- Front control panel of a benchtop machine, used by a person sitting or standing at the bench.
- Datum: its mounting face, at the middle and at floor-plate level.
- Mounts on a flat member: M5 screws arrive from behind at x = ±60 and ±215, heights 7.5 and 83.5. Windows in the member pass the wiring, and a notch at x = -176 to -76, heights 77 to 89, leaves the mounting face free for an earth lug.
- The machine's deck is at height 103, and the panel may not stand above it. End caps leave 554 between them. Up to 70 in front of the face is free.
- Carries nine push buttons and an emergency stop, all for 16 mm holes, with bezels 19 across and bodies 30 deep behind the panel; a keypad with a 110 x 39 film, eleven keys, a display and a 3 mm lamp, its board on five standoffs 4.2 across; a rocker switch 19.2 x 13; a USB-A socket; a D-sub 9 socket.
- Load: 200 N from a hand.
- Must take a protective earth. 300 a year.

One section runs the full 554, so an extrusion in 6063 suits it; only the openings are milled. The section is open at the back for wiring.

The controls sit on a panel 54 long that slopes at 40° and so faces the operator. It takes the 39 high film with room at both edges. The sockets and the rocker go into an upright plinth, set back 14 under the nose, where their plugs are out of the way of hands.

Walls are 3 thick; how far the open section gives under 200 N is to be tested. The rear flanges are 6 thick, because they carry the M5 threads.

Buttons stand 30 apart in two groups, which leaves 11 between their bezels. The emergency stop is the last control at the right end. Three solid beads in the section are tapped at each end for the caps. The panel is anodised with its earth point masked, since the coating insulates.

The model, in CadQuery:

```python
"""Console, as it stands in the machine: y = 0 is the mounting face, with the front at -y; z = 0 is the bench, 22 below floor-plate level."""

import cadquery as cq
from math import cos, radians, sin, tan

PX = (1, 0, 0)
PY = (0, 1, 0)
NY = (0, -1, 0)
BOTH = LEFT, RIGHT = -1, 1
PITCH = {3: 0.5, 4: 0.7, 5: 0.8, 6: 1, 8: 1.25}
TAP_DRILL = {3: 2.5, 4: 3.3, 5: 4.2, 6: 5, 8: 6.8}
CLEARANCE = {3: 3.4, 4: 4.5, 5: 5.5, 6: 6.6, 8: 9}
FOOT_H, FLOOR_T = 20, 2
BASE_Z, DECK_Z = FOOT_H + FLOOR_T, 125
BASE_X = 280
PLATE_T = 3
CONSOLE_BOND_AT = (-158, 0, 105.5)
CONSOLE_WALL, CONSOLE_FLAT, CONSOLE_FLANGE = 3, 17, 6
SLOPE_L, SLOPE_ANGLE = 54, 40
NOSE_Y, NOSE_Z = -CONSOLE_FLAT - SLOPE_L * cos(radians(SLOPE_ANGLE)), DECK_Z - SLOPE_L * sin(radians(SLOPE_ANGLE))
PLINTH_Y, PLINTH_Z = -44, 56
CONSOLE_X = BASE_X - PLATE_T
CONSOLE_SHAPE = [(0, BASE_Z), (0, DECK_Z), (-CONSOLE_FLAT, DECK_Z), (NOSE_Y, NOSE_Z), (NOSE_Y, PLINTH_Z), (PLINTH_Y, PLINTH_Z), (PLINTH_Y, BASE_Z)]
CONSOLE_PORTS = [(-8, 119.5), (-53, 61.5), (-38.5, 27.5)]
BUTTON_ROW, BUTTON_PITCH, BUTTON_HOLE = -27, 30, 16.5
BUTTON_X = [-97 + k * BUTTON_PITCH for k in range(3)] + [45 + k * BUTTON_PITCH for k in range(6)]
STOP_X = 228
SOCKET_Z, SWITCH_X, USB_X, DSUB_X = 41, -190, 149, 208
SWITCH_CUTOUT, USB_CUTOUT, DSUB_CUTOUT = (19.2, 13), (16, 8), (19, 11)  # KCD1 rocker; USB-A; D-sub 9
USB_SCREWS, DSUB_SCREWS = 29, 25  # USB-A panel socket; D-sub 9
KEYPAD_AT = (-176, -26)
KEY, KEY_GAP, DISPLAY, DISPLAY_AT = (9.5, 8), 0.4, (30, 13), (-32, 6.5)
LAMP_AT = (42, 11)
LAMP_HOLE = 3.4
JOG_KEYS = [(2, 8), (28, 8), (15, 2.5), (2, -3), (28, -3), (15, -8.5)]
MENU_KEYS = [(-43.5, -8.5), (-32, -8.5), (-20.5, -8.5), (42, 2.5), (42, -8.5)]
KEYPAD_POSTS = [(-52.5, -13), (-52.5, 13), (52.5, -13), (52.5, 13), (-10, 9)]
STANDOFF_D = 4.2

SLOPE = cq.Plane((0, -CONSOLE_FLAT, DECK_Z), PX, (0, -sin(radians(SLOPE_ANGLE)), cos(radians(SLOPE_ANGLE))))
KEYPAD = cq.Plane(SLOPE.toWorldCoords(KEYPAD_AT), PX, SLOPE.zDir)
PLINTH = cq.Plane((0, PLINTH_Y, SOCKET_Z), PX, NY)
CONSOLE_FIXING = [(x, z) for x in (-215, -60, 60, 215) for z in (29.5, 105.5)]
SOCKET_FIXING = [(x + s * w / 2, 0) for x, w in ((USB_X, USB_SCREWS), (DSUB_X, DSUB_SCREWS)) for s in BOTH]


def rod(plane, d, depth, at):
    """Cylinders from each point of a plane."""
    return cq.Workplane(plane).pushPoints(at).circle(d / 2).extrude(depth)


def oblong(plane, w, h, r, at):
    """Rounded cutouts through the wall behind a plane."""
    return (
        cq.Workplane(plane)
        .pushPoints(at)
        .rect(w, h)
        .extrude(-CONSOLE_WALL)
        .edges(cq.selectors.ParallelDirSelector(plane.zDir))
        .fillet(r)
    )


def console_profile():
    wall, flange = CONSOLE_WALL, -CONSOLE_FLANGE
    brow, chin = wall * tan(radians(SLOPE_ANGLE / 2)), wall * tan(radians(45 - SLOPE_ANGLE / 2))
    outside = (
        cq.Workplane("YZ")
        .polyline(CONSOLE_SHAPE)
        .close()
        .extrude(CONSOLE_X, both=True)
        .edges("|X and (not >Y)")
        .fillet(1)
    )
    inside = (
        cq.Workplane("YZ")
        .polyline([
            (0, 35), (0, 101), (flange, 101), (flange, DECK_Z - wall), (brow - CONSOLE_FLAT, DECK_Z - wall),
            (NOSE_Y + wall, NOSE_Z - chin), (NOSE_Y + wall, PLINTH_Z + wall), (PLINTH_Y + wall, PLINTH_Z + wall),
            (PLINTH_Y + wall, BASE_Z + wall), (flange, BASE_Z + wall), (flange, 35),
        ])
        .close()
        .extrude(CONSOLE_X, both=True)
        .edges(cq.selectors.NearestToPointSelector((0, PLINTH_Y + wall, PLINTH_Z + wall)))
        .fillet(2)
    )
    # solid beads, which are drilled and tapped at the sawn ends
    screw_bosses = cq.Workplane("YZ").pushPoints(CONSOLE_PORTS).circle(7.5 / 2).extrude(CONSOLE_X, both=True)
    return outside.cut(inside).union(screw_bosses)


part = console_profile()

# keypad
part = (
    part
    .cut(oblong(KEYPAD, KEY[0] + 2 * KEY_GAP, KEY[1] + 2 * KEY_GAP, 1.8, JOG_KEYS + MENU_KEYS))
    .cut(oblong(KEYPAD, DISPLAY[0] + 1.2, DISPLAY[1] + 1.2, 1.8, [DISPLAY_AT]))
    .cut(rod(KEYPAD, STANDOFF_D, -CONSOLE_WALL, KEYPAD_POSTS))
    .cut(rod(KEYPAD, LAMP_HOLE, -CONSOLE_WALL, [LAMP_AT]))
)

# buttons and stop
part = part.cut(rod(SLOPE, BUTTON_HOLE, -CONSOLE_WALL, [(x, BUTTON_ROW) for x in BUTTON_X + [STOP_X]]))

# switch and sockets
for x, size in ((SWITCH_X, SWITCH_CUTOUT), (USB_X, USB_CUTOUT), (DSUB_X, DSUB_CUTOUT)):
    part = part.cut(oblong(PLINTH, *size, 1.2, [(x, 0)]))
part = part.cut(rod(PLINTH, CLEARANCE[3], -CONSOLE_WALL, SOCKET_FIXING))

# threads in the mounting flanges
part = (
    part
    .cut(rod("XZ", 5, CONSOLE_FLANGE, CONSOLE_FIXING))
    .cut(rod("XZ", 4, CONSOLE_FLANGE, [(CONSOLE_BOND_AT[0], CONSOLE_BOND_AT[2])]))
)

# blind threads for the end caps
for side in BOTH:
    end = cq.Plane((side * CONSOLE_X, 0, 0), PY, PX)
    part = (
        part
        .cut(rod(end, 3, -side * 9, CONSOLE_PORTS))
        .cut(rod(end, TAP_DRILL[3], -side * (9 + 3 * PITCH[3]), CONSOLE_PORTS))
    )

result = part
```
